This is the bulkhead that closes the drone's stern and carries the pusher motor. All positions are from the motor's axis.

It bonds inside the pod's end, a rounded box 77 mm wide inside that reaches 39.7 mm above the axis and 40.7 mm below. Behind it lies a metal motor plate, held by four M3 screws at 42 mm across by 44 mm up; they are driven from behind, where nobody can reach a nut inside. Four M4 button heads stand out of that plate's front on a 30 mm circle. The motor's three leads come through a 12 mm hole 29 mm below the axis.

In front, two lengthwise webs 3 mm thick stand at 29 mm either side, each ending in a tab 20 mm high centred on the axis. The motor pushes forward with 45 N and twists with 1.2 N m at its peak. Build rate is 100 a year.

Thrust presses the motor plate against this piece, and the torque puts only about 10 N on each screw: 1.2 N m shared by four at 30 mm radius. Stiffness and glue area matter more than strength. Birch plywood 6 mm thick gives a wide bonded edge and takes tee nuts, so the screws can be driven blind from behind.

It is laser-cut to the pod's inner outline with a little room for glue, and the 4 mm tee-nut holes are drilled. A 42 mm hole in the middle clears the four M4 heads, which reach 19 mm from the axis. A 12 mm wide slot runs from it down to the lead hole, so the leads pass straight through.

A cross slot, 61.2 × 20.2 mm, takes the webs' tabs in its two ends. They lock the firewall square to the pod and carry thrust forward. About 8 mm of wood stays outside each tab.

The model, in build123d:

```python
"""Firewall. x runs across, y aft and z up. The motor's axis lies at x = 0, z = 254, and the thickness is centred on y = 0."""

import math
from bisect import bisect
from build123d import *

PLY = 3
POD_ROWS = [
    (-600, 17, 237, 271, 2, 2, 254), (-588, 35, 220, 287, 2.1, 2.1, 253), (-555, 58, 201, 308, 2.4, 2.4, 251), (-495, 77, 186, 329, 2.8, 2.8, 249),
    (-417, 89, 179, 346, 3.2, 3, 249), (-300, 97, 165, 365, 3.6, 3, 251), (-200, 99, 152, 376, 4, 3, 255), (-120, 99, 149, 381, 4, 3, 260),
    (-40, 99, 149, 384, 4, 3.1, 263), (60, 97, 149, 382, 4, 3.2, 262), (165, 90, 149, 366, 4, 3.1, 254), (240, 77, 152, 342, 3.8, 2.8, 247),
    (295, 58, 180, 316, 3, 2.6, 250), (338, 40, 212, 295, 2.6, 2.6, 254), (345, 40, 212, 295, 2.6, 2.6, 254)]
STERN_Y = POD_ROWS[-1][0]
POD_AXIS = POD_ROWS[0][6]
POD_WALL, POD_DRAFT, POD_FIT = 1.3, 1.6, 0.06
TEE_NUT = (4, 10)
FIREWALL_T = 6
FIREWALL_SCREWS = (42, 44)
FIREWALL_OPEN = 42
PUSHER_LEADS = (12, 29)
WEB_X = 29
WEB_TAB = 10
TAB_PLAY = 0.2


def polar(r, angle):
    return r * math.cos(math.radians(angle)), r * math.sin(math.radians(angle))


def tan(angle):
    return math.tan(math.radians(angle))


def steps(a, b, count):
    return [a + (b - a) * k / count for k in range(count + 1)]


def plate(outline, thickness, plane=Plane.XY, centred=False):
    with BuildPart() as part:
        with BuildSketch(plane):
            add(outline)
        extrude(amount=thickness / 2 if centred else thickness, both=centred)
    return part.part


POD_RATES = [[(v - u) / (b[0] - a[0]) for u, v in zip(a, b)] for a, b in zip(POD_ROWS, POD_ROWS[1:])]
POD_SLOPES = [POD_RATES[0], *([2 * p * q / (p + q) if p * q > 0 else 0 for p, q in zip(a, b)] for a, b in zip(POD_RATES, POD_RATES[1:])), POD_RATES[-1]]


def pod_row(y):
    """The pod's sizes at y, on curves that pass through the rows and never overshoot them."""
    k = min(max(bisect([row[0] for row in POD_ROWS], y) - 1, 0), len(POD_ROWS) - 2)
    h = POD_ROWS[k + 1][0] - POD_ROWS[k][0]
    t = (y - POD_ROWS[k][0]) / h
    return [(1 + 2 * t) * (1 - t) ** 2 * a + t * (1 - t) ** 2 * h * p + t * t * (3 - 2 * t) * b + t * t * (t - 1) * h * q
            for a, b, p, q in zip(POD_ROWS[k], POD_ROWS[k + 1], POD_SLOPES[k], POD_SLOPES[k + 1])]


def pod_point(y, angle, inset=0):
    """x and z on the left half at y, from the keel (-90) to the crown (90), that far under the outer face."""
    if inset:
        here, before, after = pod_point(y, angle), pod_point(y, max(angle - 0.1, -90)), pod_point(y, min(angle + 0.1, 90))
        length = math.dist(before, after)
        nx, nz = (after[1] - before[1]) / length, (before[0] - after[0]) / length
        aft = pod_point(y + 0.1, angle)
        depth = inset * math.hypot(1, ((aft[0] - here[0]) * nx + (aft[1] - here[1]) * nz) / 0.1)
        return (here[0] - nx * depth if abs(angle) < 90 else 0), here[1] - nz * depth
    _, half, belly, top, below, above, mid = pod_row(y)
    c, s = polar(1, angle)
    power, high = (above, top - mid) if s > 0 else (below, mid - belly)
    r = (abs(c) ** power + abs(s) ** power) ** (-1 / power)
    return half * r * c, mid + r * s * (high - tan(POD_DRAFT) * half * r * c)


def spline(points):
    return Edge.make_spline([Vector(*p) for p in points], parameters=list(range(len(points))))


def pod_section(y, inset=POD_WALL + POD_FIT):
    """The whole section at y, as x and z."""
    half = [pod_point(y, a, inset) for a in steps(-90, 90, 20)]
    return Face(Wire([spline(half), spline([(-x, z) for x, z in half])]))


with BuildSketch() as outline:
    add(pod_section(STERN_Y, POD_WALL + 3 * POD_FIT))
    with Locations((0, POD_AXIS)):
        Circle(FIREWALL_OPEN / 2, mode=Mode.SUBTRACT)
        with Locations((0, -PUSHER_LEADS[1] / 2)):
            SlotCenterToCenter(PUSHER_LEADS[1], PUSHER_LEADS[0], rotation=90, mode=Mode.SUBTRACT)
        with GridLocations(*FIREWALL_SCREWS, 2, 2):
            Circle(TEE_NUT[0] / 2, mode=Mode.SUBTRACT)
        Rectangle(2 * WEB_X + PLY + TAB_PLAY, 2 * WEB_TAB + TAB_PLAY, mode=Mode.SUBTRACT)  # the webs' tabs sit in its ends

result = plate(outline.sketch, FIREWALL_T, Plane.XZ, True)
```
